The right front wheel of a robotic mower trails behind a swivel. This part joins the two. Datum: the swivel axis at ground level; x forward, y left, z up.

- Swivel: two bushes for an 8 mm stem. Lower face at z = 105, upper face at z = 138, with a 1.6 mm thrust washer below.
- When the mower is lifted, stem and wheel drop 6 mm and no more.
- A sensor's underside is at z = 152. It needs a 6 x 3 mm magnet 2 mm below it while the wheel stands on the ground.
- Wheel: axis at x = -25, z = 45. Two bearings with 8 mm bore lie at y = 14 to 7 and y = -5 to -12. The tyre is 90 mm across and 36 wide, with a rounded tread that falls to 77 mm across at its shoulders, 1 mm in from each side, and the hub's inner face is at y = 21.
- The outer side of the wheel stays closed, so support it from the left only.
- Load: 200 N upward at the wheel.
- Wet grass all season; 10,000 a year.

Stem and axle are both 8 mm, so one rod can be stem, arm and axle, with no weld or joint to rust. I bend it from cold-drawn 304 stainless, at 12 mm radius.

From the stem it runs down to an elbow at (10, 32, 73), beside the wheel, then back to the axle. Standing 10 mm ahead, the elbow keeps the arm about 3 mm off the tyre. It is also the most loaded place: 35 mm and 32 mm from the wheel's middle make a lever of 47.4 mm. So 200 × 47.4/50.3 = 188 MPa at most, against a yield of 450.

Four grooves, 7.6 mm across and 0.9 wide, take standard circlips. Two hold the bearings. One carries the thrust washer, and the top one stands 6 mm above the upper bush and sets the drop. The stem ends at z = 150 with a 6.1 mm hole, 3 mm deep, for the glued magnet.

The part in FreeCAD (millimetres):

```python
"""Right caster rod."""

import math
import FreeCAD as App
import Part
from FreeCAD import Vector

TRAIL = 25
CASTER_R = 45
CASTER_W = 42
DROP = 6
GLUE_GAP = 0.1
MAGNET_SEAT = 6 + GLUE_GAP
STEM_BUSHES = (105, 138)
AXLE_BEARINGS = (7, 26)
STEM_TOP = 150
STEM_D, STEM_BEND, ELBOW, ROD_BEND, CLIP_GROOVE = 8, 93.5, (10, -32, 73), 12, (7.6, 0.9)  # grooves for DIN 471 circlips

THRUST_T = 1.6
STEM_CLIPS = (STEM_BUSHES[0] - THRUST_T - CLIP_GROOVE[1], STEM_BUSHES[1] + DROP - 0.05)
AXLE_CLIPS = (AXLE_BEARINGS[0] - CASTER_W / 2 - CLIP_GROOVE[1], AXLE_BEARINGS[1] + 7.2 - CASTER_W / 2)
ROD_PATH = ((0, 0, STEM_TOP), (0, 0, STEM_BEND), ELBOW, (-TRAIL, ELBOW[1], CASTER_R), (-TRAIL, AXLE_CLIPS[1] + 3.5, CASTER_R))


def fillet_polyline(points, radius):
    """A wire through the points, with its corners rounded."""
    points = [Vector(*p) for p in points]
    edges = []
    start = points[0]
    for before, corner, after in zip(points, points[1:], points[2:]):
        u = (before - corner).normalize()
        v = (after - corner).normalize()
        half = u.getAngle(v) / 2
        setback = radius / math.tan(half)
        a = corner + u * setback
        b = corner + v * setback
        middle = corner + (u + v).normalize() * (radius / math.sin(half) - radius)
        edges.append(Part.LineSegment(start, a).toShape())
        edges.append(Part.Arc(a, middle, b).toShape())
        start = b
    edges.append(Part.LineSegment(start, points[-1]).toShape())
    return Part.Wire(edges)


def groove(at, axis):
    """The ring to cut for a circlip, from the point at along the axis."""
    d, width = CLIP_GROOVE
    return Part.makeCylinder(STEM_D, width, at, axis).cut(Part.makeCylinder(d / 2, width, at, axis))


def make_caster_rod_left():
    path = fillet_polyline(ROD_PATH, ROD_BEND)
    profile = Part.Wire([Part.Circle(Vector(*ROD_PATH[0]), Vector(0, 0, 1), STEM_D / 2).toShape()])
    rod = path.makePipeShell([profile], True, False)
    cuts = [groove(Vector(0, 0, z), Vector(0, 0, 1)) for z in STEM_CLIPS]
    cuts += [groove(Vector(-TRAIL, y, CASTER_R), Vector(0, 1, 0)) for y in AXLE_CLIPS]
    cuts.append(Part.makeCylinder(MAGNET_SEAT / 2, 4, Vector(0, 0, STEM_TOP - 3)))
    for tool in cuts:
        rod = rod.cut(tool)
    return rod


def make_caster_rod_right():
    return make_caster_rod_left().mirror(Vector(0, 0, 0), Vector(0, 1, 0))


result = make_caster_rod_right()
Part.show(result)
```
